- Passes 360 W from a copper plate to air blown along y, about 15 l/s.
- Datum: middle of the plate's top face, z = 0. Plate 90 (x) by 122 (y), nickel plated for solder.
- Four flat heat pipes lie on the plate along x, 8 wide and 3 high, at y = ±9 and ±27; the fins must be soldered to them too.
- Screw heads, 9 mm across, stand at y = ±52 and must stay reachable from above.
- The server's cover is at z = 25.1 and must not touch.
- A baffle opening 91.4 wide surrounds the fins.
- Inlet air up to 35 °C and warmer behind the fans; some dust.
- Quantity: 20,000 sets a year.

Sixty fins of 0.3 mm aluminium at a 1.5 mm pitch make a block 88.8 mm wide, which fills the plate. They are 92 mm long, so 1.5 mm remains to the screw heads, and 24.6 mm high, 0.5 mm below the cover.

Both sides of the 59 passages give 59 x 2 x 92 x 24 mm, less the pipe notches, about 0.25 m². The passages are 1.2 mm wide; above the pipes their free section is some 1,500 mm², so 15 l/s runs at about 10 m/s.

An extrusion cannot be made with fins this thin and close. These are folded strip: each fin has flanges at top and bottom that set the pitch and close the passages, so air cannot escape upward. The lower flanges give a broad solder face.

Four notches, 8.2 x 3.1 mm, go over the pipes, with 0.1 mm for solder at each side and above. Notches of exactly the pipes' size, 8 x 3 mm, would leave no gap for solder, and a pipe slightly over 3 mm high would hold the flanges off the plate. Aluminium does not take soft solder readily, so the fins are nickel plated.

The model, in FreeCAD:

```python
"""Sink fins, drawn on their side: x is the brief's y, y is up from the plate's top face,
and z is the brief's x, counted from the first fin's outer face at x = -44.4."""

import FreeCAD as App
import Part
from FreeCAD import Vector

FIN_L, FIN_H, FIN_T, FIN_PITCH, FIN_COUNT = 92, 24.6, 0.3, 1.5, 60
PIPE_W, PIPE_H, PIPES = 8, 3, (-27, -9, 9, 27)
SOLDER_GAP = 0.1  # at each side of a pipe and above it


def fin_outline():
    """One fin, with a notch for each pipe."""
    half, high = PIPE_W / 2 + SOLDER_GAP, PIPE_H + SOLDER_GAP
    notches = [p for y in PIPES for p in ((y - half, 0), (y - half, high), (y + half, high), (y + half, 0))]
    return [(-FIN_L / 2, 0), *notches, (FIN_L / 2, 0), (FIN_L / 2, FIN_H), (-FIN_L / 2, FIN_H)]


stack = (FIN_COUNT - 1) * FIN_PITCH + FIN_T

gaps = [
    Part.makeBox(
        FIN_L, FIN_H - 2 * FIN_T, FIN_PITCH - FIN_T,
        Vector(-FIN_L / 2, FIN_T, FIN_T + i * FIN_PITCH),
    )
    for i in range(FIN_COUNT - 1)
]

points = [Vector(x, y, 0) for x, y in fin_outline()]
outline = Part.makePolygon(points + points[:1])
fins = Part.Face(outline).extrude(Vector(0, 0, stack)).cut(gaps)

result = fins
Part.show(result)
```
